- Inside a steel cabinet, a plate with the electrical gear is mounted on two cross members, one above the other. This is the cross member.
- It spans the cabinet's two side sheets, 1.2 mm thick, whose inner faces are 507.6 mm apart, and is fixed to both.
- Datum: the middle of that span, and the back face of the gear plate, which must lie flat on the member.
- Two M5 screws hold the plate to each member, 170 mm left and right of the middle, 12.5 mm from the plate's edge.
- The fitter drives them from the front, and must not need to hold a nut behind.
- Load: half of about 3 kg, roughly 15 N.
- Dry indoor air; painted with the cabinet.
- Yearly need: 600.

Strength decides little here: 15 N on a half-metre span stresses a small steel angle by only a few MPa. What matters is a flat face for the plate, captive threads, and ends that can be welded to thin sheet.

A 25 x 25 x 3 mm angle in S235 gives all three. It is sawn to 507.6 mm, so it fits between the side sheets and sets their distance while they are welded. One leg stands upright against the plate. The other points backward and stiffens it against the push of a screwdriver.

The screws lie on the middle of the upright leg, 12.5 mm from its edges. Two 6.4 mm holes there take M5 press nuts from behind, which stay put when the screws are driven. The nuts are 8.7 mm across, well clear of the angle's root.

The model, in build123d:

```python
"""Gear rail."""

from build123d import *

WIDTH = 510
SKIN = 1.2
X_IN = WIDTH / 2 - SKIN  # inner face of a side
ANGLE_W, ANGLE_T = 25, 3
GEAR_H = 260
GEAR_HOLES = [(x, s * (GEAR_H - ANGLE_W) / 2) for x in (-170, 170) for s in (-1, 1)]
CLINCH = {4: (5.4, 7.9, 2), 5: (6.4, 8.7, 2), 6: (8.7, 11, 4)}  # hole, body, height
CUT = Mode.SUBTRACT
MIDDLE = [(0, 0)]


def block(x0, x1, y0, y1, z0, z1, mode=Mode.ADD):
    with Locations(((x0 + x1) / 2, (y0 + y1) / 2, (z0 + z1) / 2)):
        Box(abs(x1 - x0), abs(y1 - y0), abs(z1 - z0), mode=mode)


def boss(d, z0, z1, at=MIDDLE, on=Plane.XY, mode=Mode.ADD):
    with Locations(*[on.location * Pos(x, y, (z0 + z1) / 2) for x, y in at]):
        Cylinder(d / 2, abs(z1 - z0), mode=mode)


def drill(d, at=MIDDLE, z0=-2000, z1=2000, on=Plane.XY):
    boss(d, z0, z1, at, on, CUT)


with BuildPart() as rail:
    block(-X_IN, X_IN, 0, ANGLE_T, -ANGLE_W / 2, ANGLE_W / 2)
    block(-X_IN, X_IN, 0, ANGLE_W, -ANGLE_W / 2, ANGLE_T - ANGLE_W / 2)
    drill(CLINCH[5][0], [(x, 0) for x, y in GEAR_HOLES if y > 0], on=Plane.XZ)

result = rail.part
```
